Thirty thousand small motors a year need a first pinion. The motor's shaft is 1.5 mm across and stands 5 mm out of its face; its rear end is open and can rest on an anvil. Stall torque is 5.1 mN m, top speed is 14,000 rpm, and the direction reverses constantly.

The pinion drives an acetal wheel with 48 teeth, module 0.3, pressure angle 20 degrees and profile shift -0.42, on an axis 8.55 mm away. The ratio must be 9:48. The wheel is 1.2 mm wide, from 3.4 to 4.6 mm above the motor's face, and already carries the backlash. A fixed hood surrounds the pinion, 3.9 mm across inside, with its ceiling 5.3 mm above the face. The shaft has neither flat nor thread. Temperatures run from -10 to 50 °C.

Nine teeth at module 0.3 leave very little metal round a 1.5 mm shaft. With standard teeth the wall under the roots would be 0.23 mm. A profile shift of +0.42 answers the wheel's -0.42, keeps the centre distance and raises that wall to 0.36 mm. It also thickens the tooth feet, which so few teeth would otherwise undercut.

That wall has to hold a press fit, so the pinion is brass, turned from bar, sized with a round broach and hobbed. The bore is 1.485 mm, 0.015 mm under the shaft, and the grip alone carries the 5.1 mN m.

The length is 1.8 mm, 0.3 mm beyond the wheel on each side, so the full face meshes even if the pinion is pressed on slightly high or low. Over the tips it measures 3.55 mm, which clears the hood by at least 0.17 mm.

The part in FreeCAD (millimetres):

```python
"""Motor pinion. Its lower end lies on z = 0, which is 3.1 mm above the motor's face."""

import FreeCAD as App
import Part
from FreeCAD import Vector
from math import acos, cos, pi, radians, sin, tan

PINION_TEETH = 9
MODULE = 0.3
SHIFT = 0.42
PRESSURE_ANGLE = 20
ROOT_RISE = 0.4  # height in modules at which the round root runs into the flank
PINION_L = 1.8
PINION_BORE = 1.485


def polar(radius, angle):
    return Vector(radius * cos(angle), radius * sin(angle), 0)


def spline(points):
    curve = Part.BSplineCurve()
    curve.interpolate(points)
    return curve.toShape()


def teeth(count, module, shift, pressure_angle):
    """Involute teeth with round roots. A pinion has a tooth on +x."""
    alpha, pitch_r, step = radians(pressure_angle), module * count / 2, 2 * pi / count
    base_r, tip_r, root_r = pitch_r * cos(alpha), module * (count / 2 + 1 + shift), pitch_r - module * (1.25 - shift)
    foot_r = max(base_r, root_r + ROOT_RISE * module)
    thickness = module * (pi / 2 + 2 * shift * tan(alpha))
    flank = []
    for share in (0, 0.2, 0.55, 1):
        radius = foot_r + share * (tip_r - foot_r)
        roll = acos(min(base_r / radius, 1))
        flank.append((radius, thickness / (2 * pitch_r) + tan(alpha) - alpha - tan(roll) + roll))
    edges = []
    for middle in (k * step for k in range(count)):
        rising = [polar(radius, middle - half) for radius, half in flank]
        falling = [polar(radius, middle + half) for radius, half in reversed(flank)]
        root = Part.Arc(falling[-1], polar(root_r, middle + step / 2), polar(foot_r, middle + step - flank[0][1]))
        edges += [
            spline(rising),
            Part.LineSegment(rising[-1], falling[0]).toShape(),
            spline(falling),
            root.toShape(),
        ]
    return Part.Face(Part.Wire(edges))


pinion = teeth(PINION_TEETH, MODULE, SHIFT, PRESSURE_ANGLE).extrude(Vector(0, 0, PINION_L))
pinion = pinion.cut(Part.makeCylinder(PINION_BORE / 2, PINION_L))

result = pinion
Part.show(result)
```
